The last cathode half plate of a fuel cell pack, a stainless foil, needs a back. This piece is joined to it leak-tight, ends the six fluid passages, and hands the current to a flat copper collector behind. Origin: cell centre, seen on the joined face; millimetres.
- Cell outline 420 x 150, corners 8.
- Coolant passages end here at u/v -189.5/-8 and 189.5/16, each 25 wide and 40 high.
- The half plate's own coolant tunnels start only at u ±171.5 and run inward, 16 at each end at 2.5 pitch, centred on v -8 and 16. Coolant must get from the passages to them.
- The half plate's foil must lie flat and sealed everywhere else.
- Flat insulator and collector support the back. 1.0 MPa clamp pressure, 380 A, 1.7 bar gauge, deionised water-glycol.
- 1,000 a year.

It has to be weldable to stainless foil and stand deionised coolant, so it is 316L, laser cut to the cell's outline. There are no holes: the plain sheet is what closes the passages. The insulator and collector back it up, so 1.21 mm is enough against 1.7 bar.

One thing is missing at this end of the pack. The coolant passage stops at u 177, and the half plate's tunnels begin at 171.5. On a flat sheet the last half plate would get no coolant.

I engrave 16 grooves at each end to bridge that gap, in line with the tunnels. They run from u 169.5 to 180, so they overlap the tunnels by 2 and open 3 into the passage. Each is 1.2 wide and 0.3 deep, which leaves 0.91 of metal underneath. The foil spans 1.2 mm easily, so it stays flat over them.

Its bare steel meets a gold-plated collector, and the resistance of that contact is to be tested.

The model, in CadQuery:

```python
"""Rear end sheet. The flat back of the last cathode plate. It closes all six passages. The joined face is z = END_SHEET_T, and the collector lies against z = 0."""

import cadquery as cq

CELL_W = 420
CELL_H = 150
CELL_R = 8
FIELD_V = 4  # field and passages lie this far above the middle, so that their floor drains into the air outlet
LAND_PITCH = 2.5
HEADER_OUT, HEADER_R = 202, 3
HEADERS = {"coolant": (-12, 25, 40)}  # v in the field, width and height at +u; half a turn gives those at -u
TUNNEL_LAP = 2  # here the coolant changes from this sheet's grooves to the cathode plate's tunnels
LIP_IN = 167.5
LIP_COOLANT = 173.5
END_SHEET_T, END_TUNNEL_W, END_TUNNEL_DEPTH = 1.21, 1.2, 0.3


def row(count, pitch, middle=0):
    return [middle + (k - (count - 1) / 2) * pitch for k in range(count)]


def at_both_ends(features):
    """Features at +u, given from the middle of the field, and their twins half a turn on."""
    return [(end * u, FIELD_V + end * v) for end in (1, -1) for u, v in features]


def cell_sheet(thickness):
    """A flat piece with the outline of a cell."""
    return cq.Workplane("XY").rect(CELL_W, CELL_H).extrude(thickness).edges("|Z").fillet(CELL_R)


def end_tunnels(hand):
    """Grooves that lead the coolant from its passages to the tunnels of the cathode half plate."""
    v, width, height = HEADERS["coolant"]
    inner = (LIP_IN + LIP_COOLANT) / 2 - TUNNEL_LAP / 2
    outer = HEADER_OUT - width + HEADER_R
    middles = [((inner + outer) / 2, at) for at in row(int(height / LAND_PITCH), LAND_PITCH, v)]
    return (
        cq.Workplane("XY", origin=(0, 0, END_SHEET_T))
        .pushPoints([(hand * u, at) for u, at in at_both_ends(middles)])
        .rect(outer - inner, END_TUNNEL_W)
        .extrude(-END_TUNNEL_DEPTH)
    )


result = cell_sheet(END_SHEET_T).cut(end_tunnels(-1))
```
